A robot's wrist swivels between two cheeks. A gearbox carries and locates it on one side. This fixed part carries it on the other, and houses a small shaft on the same axis.

Distances run outward from the wrist centre:

- Cheek: bore 128 from 52 to 68, seat face at 68, recess 153 wide out to 78, twelve M5 threads on a 140 circle.
- Swivel bearing 90 × 115 × 13 at 31 to 44; lip seal for a 90 shaft at 22.5 to 30.5.
- The swivel must be free to shift lengthwise here.
- Inner shaft, 12 mm: ball bearings 12 × 32 × 10 at 48 and 68, lip seal 12 × 24 × 7 between them.
- A bevel gear, 38 across, turns inside from 14.5 to 30.
- A cover seats at 78 with six M5 screws on a 92 circle, in line with every second cheek screw.
- Load: 5 kN radial in an emergency stop. Oil inside.
- Quantity: 800 a year.

One turned piece puts journal, pilot and both bearing seats on one axis. C45 suits the journal, on which a bearing ring slides and a lip seal rubs, and it grows with heat as the ring does. Untreated, at about 200 HB, it is too soft for the seal: the lip would wear a groove and let oil out. So the journal must be induction hardened to at least 45 HRC, then ground without twist to Ra 0.2 to 0.8.

The journal is 89.98 mm, 0.02 under the bearing's bore, so the ring can shift and the gearbox alone locates the swivel. It starts at 21, just inside the seal. The hollow is 72 mm wide, which clears the gear and leaves a 9 mm wall. At 5 kN and a 14.5 mm lever the stress is 72,500 / 42,250 mm³ = 1.7 MPa, so stiffness is plentiful.

A 127.96 mm pilot centres the part in the cheek. The 152 mm flange is 10 mm thick, with twelve counterbored holes so that the screw heads stay below the cover.

Inside, a 24 mm land from 58 to 68 holds the seal, and its two faces are the shoulders of the bearings. The cover's threads are blind, 11 mm deep.

The model, in OpenSCAD:

```openscad
// Trunnion.

$fn = 192;

PLAY = 0.04;
EDGE = 0.5;
CLOSE = 0.02;  // play of a pilot that centres a gear, and of a bearing ring or hub that slides or is bonded

// M5: ISO 261, ISO 273, ISO 4762
M5 = 5;
M5_PITCH = 0.8;
M5_CORE = 4.2;
M5_CLEAR = 5.5;
M5_SINK = 10;

BEARING_6201 = [12, 32, 10];
CROSS_SEAL = [12, 24, 7];
WAVE_FLANGE = 152;
WAVE_FLANGE_T = 10;
WAVE_PCD = 140;
WAVE_BODY = 128;
CHEEK_BOSS = 52;
CHEEK_SEAT = 68;
CHEEK_OUT = 78;
CROSS_BEARINGS = [48, 68];
SIDE_COVER_PCD = 92;

START = 21;
SINK_DEPTH = 5.5;
THREAD_DEPTH = 11;
eps = 0.01;

// Steps as [diameter, z of the end]
OUTSIDE = [
    [90 - CLOSE, CHEEK_BOSS],
    [WAVE_BODY - PLAY, CHEEK_SEAT],
    [WAVE_FLANGE, CHEEK_OUT]
];
INSIDE = [
    [72, CROSS_BEARINGS[0]],
    [BEARING_6201[1] + CLOSE, CROSS_BEARINGS[0] + BEARING_6201[2]],
    [CROSS_SEAL[1], CROSS_BEARINGS[1]],
    [BEARING_6201[1] + CLOSE, CHEEK_OUT]
];

function reversed(list) = [for (k = [len(list) - 1 : -1 : 0]) list[k]];

// The [radius, z] line of a stepped diameter with its corners chamfered; side is 1 outside and -1 in a bore.
function stepped(start, steps, side) = [
    for (k = [0 : len(steps) - 1])
        let (
            d = steps[k][0],
            r = d / 2,
            begin = k > 0 ? steps[k - 1][1] : start,
            end = steps[k][1],
            proud = [for (j = [k - 1, k + 1])
                j < 0 || j >= len(steps) || side * (d - steps[j][0]) > 2 * EDGE]
        )
        each concat(
            proud[0] ? [[r - side * EDGE, begin], [r, begin + EDGE]] : [[r, begin]],
            proud[1] ? [[r, end - EDGE], [r - side * EDGE, end]] : [[r, end]]
        )
];

module ring(pcd, count, first = 0) {
    for (k = [0 : count - 1])
        rotate([0, 0, first + k * 360 / count])
            translate([pcd / 2, 0, 0])
                children();
}

module turned() {
    rotate_extrude()
        polygon(concat(stepped(START, OUTSIDE, 1), reversed(stepped(START, INSIDE, -1))));
}

// A clearance hole with its counterbore.
module clear_hole(depth, sunk) {
    rotate_extrude()
        polygon([
            [0, 0.5], [M5_SINK / 2, 0.5], [M5_SINK / 2, -sunk],
            [M5_CLEAR / 2, -sunk], [M5_CLEAR / 2, -depth - eps], [0, -depth - eps]
        ]);
}

// A hole with its thread and drill point.
module tapped_hole(thread_depth) {
    r = M5_CORE / 2;
    depth = thread_depth + 3 * M5_PITCH;
    rotate_extrude()
        polygon([
            [0, 0.5], [M5 / 2, 0.5], [M5 / 2, -thread_depth],
            [r, -thread_depth], [r, -depth], [0, -depth - r * tan(20)]
        ]);
}

difference() {
    turned();
    translate([0, 0, CHEEK_OUT]) {
        ring(WAVE_PCD, 12) clear_hole(WAVE_FLANGE_T, SINK_DEPTH);
        ring(SIDE_COVER_PCD, 6, 30) tapped_hole(THREAD_DEPTH);
    }
}
```
